In a small bench vise the clamping screw runs through a fixed block, which takes the whole reaction.

- Screw: M10 x 1.5, its axis 9 mm above the block's seat. It clamps with up to 1,500 N and is turned by hand.
- Seat: a flat iron pad, 15 mm along the screw and 52 mm across. It has M6 threads on its cross line, 17 mm either side of the screw's axis. The pad ends 7 mm beyond those threads on the loaded side.
- M6 x 16 socket screws have heads 10 mm wide and 6 mm high. Nothing may stand up beside the screw to catch a hand.
- Filings and grinding dust everywhere.
- 20,000 a year.

First the load: 1,500 N acts 9 mm above the seat and tips the block about the pad's edge, 7 mm from the screws. That makes 1,500 × 9 / 7 ≈ 1.9 kN, or about 1 kN for each M6, which they hold easily.

Die-cast A380 suits the volume. The block is 16 mm long, so the M10 thread has over 15 mm of engagement, enough for aluminium at this load. The casting is powder-coated first, and the bore is drilled and tapped after that: a coat of some 0.08 mm on the thread's flanks would jam the screw.

Across the screw it measures 50 mm. A round hump of 10 mm radius surrounds the thread, and the shoulders on both sides are only 9 mm high. Each screw head sits in a pocket on a 3 mm floor, so a 6 mm head ends level with the shoulder. The pockets open upwards and are drafted 3°.

The part in FreeCAD (millimetres):

```python
"""Screw block. raw: the casting, before it is tapped."""

import math

import FreeCAD as App
import Part
from FreeCAD import Vector

CLEAR = {5: 5.3, 6: 6.6, 8: 9, 10: 10.5}
BLOCK_L = 50
BLOCK_W = 16
BLOCK_H = 9
BLOCK_R = 10
BLOCK_SCREW = 17
BLOCK_FLOOR = 3

raw = False

# Drafted block: the corner radius shrinks with height about a fixed centre
corner = 2
height = BLOCK_H + BLOCK_R + 1
inset = height * math.tan(math.radians(1.5))
x, y = BLOCK_W / 2, BLOCK_L / 2
cx, cy = x - corner, y - corner

across = Part.Face(Part.makePolygon([
    Vector(-x, -cy, 0),
    Vector(x, -cy, 0),
    Vector(x - inset, -cy, height),
    Vector(-x + inset, -cy, height),
    Vector(-x, -cy, 0),
])).extrude(Vector(0, 2 * cy, 0))
along = Part.Face(Part.makePolygon([
    Vector(-cx, -y, 0),
    Vector(-cx, y, 0),
    Vector(-cx, y - inset, height),
    Vector(-cx, -y + inset, height),
    Vector(-cx, -y, 0),
])).extrude(Vector(2 * cx, 0, 0))

corners = []
for px, py, angle in ((cx, cy, 0), (-cx, cy, 90), (-cx, -cy, 180), (cx, -cy, 270)):
    cone = Part.makeCone(corner, corner - inset, height, Vector(0, 0, 0), Vector(0, 0, 1), 90)
    cone.Placement = App.Placement(Vector(px, py, 0), App.Rotation(Vector(0, 0, 1), angle))
    corners.append(cone)
block = across.multiFuse([along] + corners).removeSplitter()

outline = Part.makePolygon([
    Vector(-BLOCK_W, -BLOCK_R, BLOCK_H),
    Vector(-BLOCK_W, -BLOCK_L / 2, BLOCK_H),
    Vector(-BLOCK_W, -BLOCK_L / 2, 0),
    Vector(-BLOCK_W, BLOCK_L / 2, 0),
    Vector(-BLOCK_W, BLOCK_L / 2, BLOCK_H),
    Vector(-BLOCK_W, BLOCK_R, BLOCK_H),
])
arc = Part.Arc(
    Vector(-BLOCK_W, BLOCK_R, BLOCK_H),
    Vector(-BLOCK_W, 0, BLOCK_H + BLOCK_R),
    Vector(-BLOCK_W, -BLOCK_R, BLOCK_H),
).toShape()
profile = Part.Face(Part.Wire(outline.Edges + [arc])).extrude(Vector(2 * BLOCK_W, 0, 0))
block = block.common(profile)

# Screw holes: both steps widen by 3 degrees away from the floor
slope = math.tan(math.radians(3))
radius = CLEAR[6] / 2
for y in (-BLOCK_SCREW, BLOCK_SCREW):
    block = block.cut(Part.makeCone(
        radius + BLOCK_FLOOR * slope, radius, BLOCK_FLOOR, Vector(0, y, 0)
    ))
    block = block.cut(Part.makeCone(
        5.3, 5.3 + BLOCK_H * slope, BLOCK_H, Vector(0, y, BLOCK_FLOOR)
    ))

if not raw:
    bore = Part.makeCylinder(5, BLOCK_W, Vector(-BLOCK_W / 2, 0, BLOCK_H), Vector(1, 0, 0))
    block = block.cut(bore)

result = block
Part.show(result)
```
